The guide rod keeps the punch of a bench press from turning. It rides up and down with the ram, 104 mm from the ram's axis, and slides in a fixed bush.

Its foot stands on an arm, in a blind seat 9.4 mm across and 2.5 mm deep. Below the seat's floor a 5.5 mm hole, countersunk underneath, goes through the last 5 mm of the arm.

The bush is oil-soaked sintered bronze, 9.525 mm in the bore and 15.9 mm long. With the ram up, its lower end is 41.6 mm above the seat's floor. The ram then goes down 100 mm, and the rod must still fill the bush. Seat and bush are bored in different parts, so their distances from the ram's axis differ slightly, and the rod must not jam. The punch may turn by a quarter of a degree at most.

It makes up to ten strokes a minute, in damp and dusty air. Quantity: 300 a year.

Play decides the diameter. The finished rod is 9.325 mm, which leaves 0.2 mm in the bush. That takes up the small error between the two bores, and lets the punch turn by only 0.2 / 104 = 0.0019 rad, or 0.11 degrees.

The rod is C45, from cold-drawn 3/8 inch bar. Its ends are faced, then it is ground centreless and hard chromed, to resist wear and rust in the bush.

At the bottom of the stroke the bush's upper end is 157.5 mm above the rod's foot. The rod is 197 mm long, so it still stands 39.5 mm out of the bush. The upper end has a 1 mm chamfer, which helps it into the bush at assembly.

An M5 thread, 13 mm deep, takes a countersunk screw from below the arm. Low in the stroke 139 mm of rod is free between arm and bush, and it bends if the punch twists. This is to be tested.

The model, in FreeCAD:

```python
"""Guide rod."""

import FreeCAD as App
import Part
from FreeCAD import Vector

M5_D, M5_PITCH, M5_CORE = 5, 0.8, 4.2  # major diameter, pitch, tap drill
RUN_OUT = 3
CHROME_UM = 20
BROKEN_EDGE = 0.3
EDGE = 1
GUIDE_D = 9.525
GUIDE_L = 197
GUIDE_PLAY = 0.2  # takes up what the rod's two bores stray from each other; the punch can turn a tenth of a degree
GUIDE_GROUND_D = GUIDE_D - GUIDE_PLAY - 2 * CHROME_UM / 1000
GUIDE_TAPPED = 13
UP = Vector(0, 0, 1)


def profile(*points):
    """A half section in (radius, z), to be revolved about Z."""
    corners = [Vector(r, 0, z) for r, z in points]
    return Part.Face(Part.makePolygon(corners + corners[:1]))


def drill(d, depth):
    """A hole that ends in the point of a 118 degree drill."""
    section = profile((0, 0), (d / 2, 0), (d / 2, depth), (0, depth + 0.3 * d))
    return section.revolve(Vector(0, 0, 0), UP, 360)


def tap(shape, d, pitch, core, depth, run_out=RUN_OUT):
    """A blind tapped hole, drilled run_out pitches deeper than its thread."""
    shape = shape.cut(drill(core, depth + run_out * pitch))
    return shape.cut(Part.makeCylinder(d / 2, depth))


rod = Part.makeCylinder(GUIDE_GROUND_D / 2, GUIDE_L)
rod = rod.makeChamfer(EDGE, [e for e in rod.Edges if abs(e.CenterOfMass.z - GUIDE_L) < 1e-6])
rod = rod.makeChamfer(BROKEN_EDGE, [e for e in rod.Edges if abs(e.CenterOfMass.z) < 1e-6])
rod = tap(rod, M5_D, M5_PITCH, M5_CORE, GUIDE_TAPPED)

result = rod
Part.show(result)
```
